Two stacked circuit boards, 120 x 145 mm, need a carrier that hangs flat on a cabinet wall and reaches at least 3 mm past them all round. From the boards' lower left corner (x right, y up), seven press-in M3 standoffs with 4.2 mm shanks sit at (5, 5), (115, 5), (5, 140), (115, 140), (115, 82), (115, 115) and (5, 38.2). The wall has four fixed shoulder screws at x 35 and 85, y 22.5 and 122.5, with shoulders 5.5 mm across and 1.6 mm long and heads of 8.5 mm; the carrier must lift off them. An M3 screw at (5, 72.5) locks it. An M4 screw must attach an earth lead, though the wall lies directly behind. Plugging pushes up to 100 N towards the wall. The unit weighs 500 g, the air is dry, and 2,000 are needed a year.

The 1.6 mm shoulders set the thickness: 1.2 mm galvanised steel slides under the heads with 0.4 mm to spare. It also conducts for the earth lead.

Turret punching and one bend suit 2,000 a year without a dedicated die. The plate is 132 x 166 mm.

Each keyhole has a 9.5 mm eye, 8 mm below a 5.8 mm slot end. The heads pass the eye, the plate drops, and 1.35 mm of each head then overlaps the sheet on either side. The locking hole is 3.6 mm, which allows for position error.

Seven 4.2 mm holes take the standoffs. The sheet lies flat, so the wall behind carries the 100 N.

An earth screw through the plate would strike the wall. The top edge therefore turns up into a 17 mm flange with an M4 collar, which gives 2.4 mm of thread where the bare sheet gives 1.2 mm. The inside bend radius equals the thickness, and the outer corners are cut 1.5 mm.

CAD program (build123d, mm):

```python
"""Bracket."""

from build123d import *

BOARD_W = 120
BOARD_L = 145
INSET = 5
CORNERS = [(x, y) for y in (INSET, BOARD_L - INSET) for x in (INSET, BOARD_W - INSET)]
SUPPORTS = [(BOARD_W - INSET, 82), (BOARD_W - INSET, 115), (INSET, 38.2)]  # they carry the push of plugging down to the bracket
LOCK_AT = (INSET, BOARD_L / 2)
STANDOFF_D = 4.2
SHEET, BEND_R, CORNER_CUT = 1.2, 1.2, 1.5
LEFT, RIGHT, FRONT, BACK, FLANGE_H = -5, 127, -8, 158, 17
COLLAR_THREAD, COLLAR_H = 4, 1.2  # ISO 261 M4
FLANGE_COLLAR = (INSET, 10)  # x, z
KEYHOLES = [(x, y) for y in (22.5, 122.5) for x in (35, 85)]
KEY_EYE, KEY_SLOT, KEY_DROP, LOCK_HOLE = 9.5, 5.8, 8, 3.6


def rod(d, z0, z1, at=((0, 0),), mode=Mode.ADD):
    with Locations(*[(x, y, (z0 + z1) / 2) for x, y in at]):
        Cylinder(d / 2, z1 - z0, mode=mode)


def placed(place, points):
    """A part's points in the board's plan."""
    place = place if isinstance(place, Location) else Pos(*place)
    return [tuple((place * Pos(*point)).position)[:2] for point in points]


with BuildPart() as bracket:
    with BuildSketch(Plane.YZ.offset(LEFT)) as section:
        Polygon((FRONT, 0), (BACK, 0), (BACK, FLANGE_H), (BACK - SHEET, FLANGE_H), (BACK - SHEET, SHEET), (FRONT, SHEET), align=None)
        fillet(section.vertices().sort_by_distance((BACK, 0))[0], BEND_R + SHEET)
        fillet(section.vertices().sort_by_distance((BACK - SHEET, SHEET))[0], BEND_R)
    extrude(amount=RIGHT - LEFT)
    chamfer(bracket.edges().filter_by(Axis.Z).group_by(Axis.Y)[0] + bracket.edges().filter_by(Axis.Y).group_by(Axis.Z)[-1], CORNER_CUT)
    with Locations(Pos(FLANGE_COLLAR[0], BACK, FLANGE_COLLAR[1]) * Rot(X=90)):
        rod(COLLAR_THREAD + SHEET, SHEET, SHEET + COLLAR_H)
        rod(COLLAR_THREAD, 0, SHEET + COLLAR_H, mode=Mode.SUBTRACT)
    rod(STANDOFF_D, 0, SHEET, CORNERS + SUPPORTS, Mode.SUBTRACT)
    rod(LOCK_HOLE, 0, SHEET, [LOCK_AT], Mode.SUBTRACT)
    rod(KEY_EYE, 0, SHEET, placed((0, -KEY_DROP), KEYHOLES), Mode.SUBTRACT)
    with BuildSketch():
        with Locations(*placed((0, -KEY_DROP / 2), KEYHOLES)):
            SlotCenterToCenter(KEY_DROP, KEY_SLOT, rotation=90)
    extrude(amount=SHEET, mode=Mode.SUBTRACT)

result = bracket.part
```
